A pinion between two racks swings through 174° and back, 40 times a minute, at the bottom of a greased pocket in an aluminium housing. It needs a fixed axle. Heights are from the pocket's floor.

- The pinion's bore is 5 mm. It stands on the floor, 5.5 mm high, with its teeth centred at 3 mm.
- Both racks can push it the same way, with 60 N together.
- In the floor is a 4 mm hole, 4 mm deep, with a small chamfer.
- Above, a cover has a 5.01 mm blind hole that can steady the axle. Its mouth is at 5.8 mm and its end at 7.7 mm. The axle must not lift the cover.
- 4,000 a year; no service in its life.

The pinion rubs on this pin for the gripper's whole life, so the pin is hardened stainless 420, turned and then ground.

The journal is 4.97 mm across and leaves the pinion 0.03 mm of play. It is 7.4 mm long. That puts 1.6 mm of it inside the cover's hole and still leaves 0.3 mm above its end, so the cover stays down.

The foot is 4.04 mm across, a press fit of 0.04 mm in the housing, and 3.5 mm long in a hole of 4. The step up to the journal stops the pin at the floor.

If the cover gave no support at all, 60 N at 3 mm would bend the foot with 180 / 6.5 = 28 MPa. The hardness is there for wear; strength is not the issue. Both ends are chamfered, one to start the press fit and one to find the cover.

The part in CadQuery (millimetres):

```python
"""Pinion axle."""

import cadquery as cq

edge_break = 0.3
pinion_bore = 5
axle_d, axle_length = pinion_bore - 0.03, 7.4
axle_hole_d = 4
axle_foot = 3.5
axle_foot_d = axle_hole_d + 0.04

result = (
    cq.Workplane("XY")
    .circle(axle_d / 2)
    .extrude(axle_length)
    .union(cq.Workplane("XY").circle(axle_foot_d / 2).extrude(-axle_foot))
    .faces("<Z or >Z")
    .edges()
    .chamfer(edge_break)
)
```
